- Link between a metal gas tube and the alumina plate of a pressure cell; gas passes through it.
- Datum: the tube's top face, z = 0.
- Tube: Kovar, 4.8 outside, with a bore of 4 down to z = -2.5 and of 3 below that. Brazed at about 900 °C with 0.03 of gap per side.
- A steel rim around the tube, 5.5 inside, ends at z = 0.5.
- Plate: underside at z = 1.52, with a round seat of 7.2 whose roof lies at z = 2.02. A 2 mm gas hole is in its middle.
- The joint to the plate is solder glass, 0.02 thick, fired at 630 °C.
- Pressure up to 4 bar; helium-tight; clean vacuum.
- Yearly need: 10,000.

Since the plate is alumina, the port is too: the glass joint then sees no difference in expansion. It is dry pressed and fired, and its fits are ground, because firing alone won't hold a braze gap of 0.03 mm. Gold-copper braze doesn't wet bare alumina, and a joint made that way would leak. So the lowest 2.5 mm of the stem is metallised with molybdenum-manganese, then nickel plated. The two layers take about 0.02 mm per side, so that length is first ground to 3.90 mm and measures 3.94 mm over both, which keeps the braze gap.

The stem is 3.94 mm across and 3.5 mm long. Of this, 2.5 mm sits in the tube, and 1 mm keeps the head clear of the tube and 0.5 mm above the steel rim.

The head is 7 mm across and 1 mm thick. It enters the 7.2 mm seat, which centres it, and offers about 35 mm² to the glass.

A radius of 0.4 mm at the stem's root avoids a sharp notch in brittle material. It ends 0.6 mm above the tube, so it doesn't disturb the braze. The 2 mm bore matches the plate's hole and leaves a stem wall of 0.97 mm, of which 0.95 mm is alumina where the stem is plated.

The part in CadQuery (millimetres):

```python
"""Cell port. Here z = 0 is the head's underside, 1 mm above the tube's top face."""

import cadquery as cq

BRAZE_BORE = 4
BRAZE_GAP = 0.03
PORT_D = 7
PORT_T = 1
STEM_L = 3.5
STEM_R = 0.4
PORT_BORE = 2
STEM_D = BRAZE_BORE - 2 * BRAZE_GAP  # over the metallising and nickel on the lowest 2.5 mm

stem = cq.Workplane("XY").circle(STEM_D / 2).extrude(-STEM_L)

port = (
    cq.Workplane("XY")
    .circle(PORT_D / 2)
    .extrude(PORT_T)
    .union(stem)
    .edges(cq.selectors.RadiusNthSelector(0))
    .edges(">Z")
    .fillet(STEM_R)
    .faces(">Z")
    .workplane()
    .hole(PORT_BORE)
)

result = port
```
